We need 120 of these a year: the arms that reach sideways from a gripper's central beam to the rim of the crate. Measure from the face where the arm meets the beam. That face is a shallow seat 25.2 mm wide, and the joint is welded all round.

A 25 mm square outrigger is welded to one side, centred 120 mm out. A rest plate 56 mm wide is welded underneath near the outer end. It sits on the crate's rim, which lies 173.5 to 184 mm out, and the arm should back it right across the rim. The outer end is closed by a welded sheet cap and must stay within 200 mm.

An operator can push the outrigger's handle with 200 N, 115 mm to the side of this arm's axis. Indoor use, wiped damp.

The push puts 200 × 115 = 23 N m into the arm. A 25 x 2 square tube in 304 has a modulus of roughly 1,200 mm³, so it sees about 20 MPa. The 25 mm side also drops into the seat with 0.2 mm to spare and matches the outrigger, so the faces line up for welding.

It is sawn to 190 mm. That carries the tube 6 mm past the outer edge of the rim and leaves room for the cap.

With both ends welded shut, hot gas would blow through the last weld. A 4 mm vent in the underside lets it out. It sits 60 mm from the beam, clear of the outrigger and of the rest plate, so no later weld covers it.

The model, in FreeCAD:

```python
"""Cross tube."""

import FreeCAD as App
import Part
from FreeCAD import Vector

FRAME_TUBE = (25, 2, 3)
FRAME = FRAME_TUBE[0]
CROSS_L = 190
VENT_D, VENT_AT = 4, 60  # lets the welding gas out


def rounded_bar(side, radius, length):
    bar = Part.makeBox(length, side, side, Vector(0, -side / 2, -side / 2))
    long_edges = [e for e in bar.Edges if abs(e.Length - length) < 1e-6]
    return bar.makeFillet(radius, long_edges)


def square_tube(size, length):
    side, wall, radius = size
    outer = rounded_bar(side, radius, length)
    inner = rounded_bar(side - 2 * wall, radius - wall, length)
    return outer.cut(inner)


tube = square_tube(FRAME_TUBE, CROSS_L)
vent = Part.makeCylinder(VENT_D / 2, FRAME, Vector(VENT_AT, 0, -FRAME))

result = tube.cut(vent)
Part.show(result)
```
